A projector's remote-control receiver looks out through a round 8.3 mm hole in the front panel, and this window fills the hole. Measured from the panel's inner face, the hole is 3.2 mm deep to the tips of the panel's ribs; the receiver, a block with a 9 × 9 mm face, must be carried squarely behind the hole and no more than 2 mm from that inner face. The window has to pass infrared light while hiding the receiver, and it must not come out when picked at from the front. It carries no load beyond a fingertip, in indoor air up to 35 °C, and 50,000 are needed a year.

Smoked polycarbonate passes infrared and looks black, so one moulded piece does both jobs.

It is a cap that enters from inside. A 12.2 mm flange, 1.2 mm thick, bears on the panel's inner face and can't pass the 8.3 mm hole, so the window can't be pulled out forwards. It is glued there.

The plug is 8.2 mm across, 0.05 mm clear all round, and tapers slightly for the mould. It stands 3.8 mm high, 0.6 mm past the ribs, with its front edge rounded to 0.8 mm. The plug is hollow behind a 1.3 mm face, which keeps the walls near 1.3 mm and avoids a sink mark in the visible end. The receiver is glued to the flat rear rim, 1.2 mm behind the panel.

CAD program (FreeCAD, mm):

```python
"""Infrared window. A cap from the inside of the front panel; the receiver sits on its rim."""

import FreeCAD as App
import Part
from FreeCAD import Vector

wall = 2
case_d = 184
panel_line = (263, 181.6, 10)
front_y = case_d / 2
wall_y = panel_line[1] / 2
inner_y = wall_y - wall
eye_d = 8.2


def turned(*profile):
    """Revolves (radius, z) corners about z."""
    points = [Vector(x, 0, z) for x, z in profile]
    face = Part.Face(Part.makePolygon(points + points[:1]))
    return face.revolve(Vector(0, 0, 0), Vector(0, 0, 1), 360)


r, high = eye_d / 2, front_y - inner_y + 0.6
window = turned((r + 2, -1.2), (r + 2, 0), (r, 0), (r - 0.05, high), (0, high), (0, high - 1.3), (r - 1.4, high - 1.3), (r - 1.3, -1.2))
top_edges = [e for e in window.Edges if e.BoundBox.ZMin > high - 0.01]
window = window.makeFillet(0.8, top_edges)

result = window
Part.show(result)
```
